- Keeps apart the inner rings of the two taper roller bearings in a robot's wrist hub.
- Datum: middle of the hub. The rings' facing ends lie at ±32.25 mm; each end face runs from 50 to 68 mm diameter.
- The hub's bore is 90 H7. A ground shaft of 50 g6 goes through rings and spacer. All of them stay level with the wrist, while the hub swings round them with the forearm.
- The shaft is pushed in last and blind, so the spacer must already lie close to the axis.
- A screw clamps the whole stack with about 15 kN.
- Grease enters through a 4 mm hole at the hub's middle and must reach both bearings.
- A shim elsewhere takes up length errors, but the ends must be parallel.
- 150 a year.

The spacer is a spool, 64.5 mm long, turned and parted from C45 bar, with the parted end faced to length.

Its ends are 89.4 mm across, so they hang at most 0.3 mm off the axis in the 90 mm bore. The bore of 50.4 mm has chamfered mouths, and the shaft's end lifts the spacer the last bit as it enters.

Between the ends, each 6 mm wide, the waist drops to 62 mm. That leaves a grease room 14 mm deep under the feed hole, and grease passes on to the bearings round the rims. The waist's wall is 5.8 mm, or 1,024 mm² of section, so 15 kN presses it with only 15 N/mm². Plain C45 is ample.

The end faces are held within 0.05 mm, because a skew end would tilt the rings.

The model, in OpenSCAD:

```openscad
/* Wrist spacer. */

$fn = 180;

EDGE = 0.5;  // chamfer on turned and cut edges
TAPER_32210_OD = 90;
TAPER_32210_WIDE = 24.75;
CAP_SPIGOT = 8;
SPACER_PLAY = 0.6;  // a spacer lies in its housing's bore, near enough to the axis for the shaft to find it
WRIST_HUB = [136, 65];  // diameter, half width
CONE_BACK = CAP_SPIGOT + TAPER_32210_WIDE;  // from a hub's face to the inner ring's end against the spacer
SPOOL = [TAPER_32210_OD - SPACER_PLAY, 62];  // the hubs' spacers: diameter of ends and waist
SPOOL_END = 6;
BORE = 50.4;
end = WRIST_HUB[1] - CONE_BACK;  // half the spacer's length

module half_section() {
    outside = SPOOL[0] / 2;
    waist = SPOOL[1] / 2;
    inside = BORE / 2;
    shoulder = end - SPOOL_END;

    polygon([
        // bore
        [inside + EDGE, end],
        [inside, end - EDGE],
        [inside, -end + EDGE],
        [inside + EDGE, -end],
        // lower end
        [outside - EDGE, -end],
        [outside, -end + EDGE],
        [outside, -shoulder - EDGE],
        [outside - EDGE, -shoulder],
        // waist
        [waist, -shoulder],
        [waist, shoulder],
        // upper end
        [outside - EDGE, shoulder],
        [outside, shoulder + EDGE],
        [outside, end - EDGE],
        [outside - EDGE, end]
    ]);
}

rotate_extrude() half_section();
```
